- Covers one end of a stator tooth, so that a coil can be wound tightly over it and never touch iron.
- Datum: the core's end face; x is the distance from the motor's axis.
- Tooth: 7.5 mm wide from x = 27.2 to the yoke at x = 39. Its shoe widens to 10.8 at the 50 mm bore. Teeth stand every 30°.
- The yoke has a slot 3.5 x 2 at x = 41 for locating.
- Slot liners stand 2.5 above the core on both sides of the tooth.
- Coil: 1.2 mm wire in four layers, between x = 27.5 and 38.7. Its head reaches 8.7 above the core.
- At one end of the motor a ring-shaped board, 83 mm across, rests on twelve of these and is centred by them. The same piece must serve at both ends.
- It is dipped in class F varnish and baked.
- 480,000 a year.

At 480,000 a year this is a moulding, and PPS-GF40 stands the baking and the heat of the winding. The tool parts at the face that lies on the core, so tip, cheek and rib are drafted upward from it.

A saddle 3.75 mm high carries the wire across the tooth. Its upper edges are rounded by 1.25 mm, so the first layer bends round a radius that starts level with the liners' ends. At the bore a 6.5 mm tip holds the inner turns. At the yoke a cheek 1.5 mm thick holds the outer ones; it is 19 mm wide, which keeps it clear of the next tooth's.

The cheek is 9 mm high, so the board rests on it about 0.3 mm above the coil. Behind it a rib ends in a small horn that stands 0.1 mm outside the board's rim; twelve horns centre the board. A peg 2 mm long enters the yoke's slot with 0.2 mm of play.

The part in CadQuery (millimetres):

```python
"""End insulator. Stands on the core's end face, z = 0."""

import math

import cadquery as cq

MOULD_PLAY = 0.2  # where a moulding is located
STATOR_BORE = 50
TOOTH_W, YOKE_AT = 7.5, 39
SHOE_W, SHOE_TIP = 10.8, 25.5
SHOE_ROOT = SHOE_TIP + (SHOE_W - TOOTH_W) / 2
PEG_AT, PEG_SLOT, PEG_LONG = 41, (3.5, 2), 2
LINER_OVER = 2.5
SADDLE_HIGH, CHEEK_HIGH, CHEEK_T, CHEEK_W, TIP_HIGH = 3.75, 9, 1.5, 19, 6.5
HORN_W, HORN_HIGH = 1.5, 1.5  # twelve horns centre the connection board by its rim
RING_OD = 83


def drafted(outline, z0, z1, angle):
    """An outline at z0, drawn in by the draft angle on its way to z1."""
    return cq.Workplane(origin=(0, 0, z0)).placeSketch(outline).extrude(z1 - z0, taper=angle)


def rounded(x, length, width, radius):
    """A rectangle with rounded corners, centred at x."""
    return cq.Sketch().push([(x, 0)]).rect(length, width).reset().vertices().fillet(radius)


tip_w, inner = SHOE_W / 2 - 0.6, STATOR_BORE / 2 + 0.2
side = [(inner, tip_w), (SHOE_TIP + 0.6, tip_w), (SHOE_ROOT, TOOTH_W / 2)]
tip = cq.Sketch().polygon([(x, -y) for x, y in side] + side[::-1] + [(inner, -tip_w)])

cheek = rounded(YOKE_AT + CHEEK_T / 2, CHEEK_T, CHEEK_W, 0.4)

foot_x, foot_w = YOKE_AT + 0.5, (CHEEK_W - 1) / 2
foot_end = foot_w - 4 / math.tan(math.radians(50))
foot = cq.Sketch().polygon(
    [
        (foot_x, -foot_w),
        (foot_x + 4, -foot_end),
        (foot_x + 4, foot_end),
        (foot_x, foot_w),
        (foot_x, -foot_w),
    ]
)

rib_long = RING_OD / 2 + HORN_W - YOKE_AT - 0.6
rib = rounded(YOKE_AT + 1 + rib_long / 2, rib_long, HORN_W + 0.4, 0.5)

horn = rounded((RING_OD + MOULD_PLAY + HORN_W) / 2, HORN_W, HORN_W, 0.5)

saddle = (
    cq.Workplane(origin=(SHOE_ROOT - 0.5, 0, 0))
    .box(YOKE_AT - SHOE_ROOT + 1, TOOTH_W, SADDLE_HIGH, centered=(False, True, False))
    .edges("|X and >Z")
    .fillet(SADDLE_HIGH - LINER_OVER)
)

peg = (
    cq.Workplane(origin=(PEG_AT, 0, 0))
    .slot2D(PEG_SLOT[0] - MOULD_PLAY, PEG_SLOT[1] - MOULD_PLAY)
    .extrude(-PEG_LONG)
    .faces("<Z")
    .edges()
    .chamfer(0.3)
)

result = (
    saddle.union(drafted(tip, 0, TIP_HIGH, 1))
    .union(drafted(cheek, 0, CHEEK_HIGH, 1))
    .union(drafted(foot, 0, CHEEK_T, 2))
    .union(drafted(rib, 0, CHEEK_HIGH, 1))
    .union(drafted(horn, CHEEK_HIGH, CHEEK_HIGH + HORN_HIGH, 10))
    .union(peg)
)
```
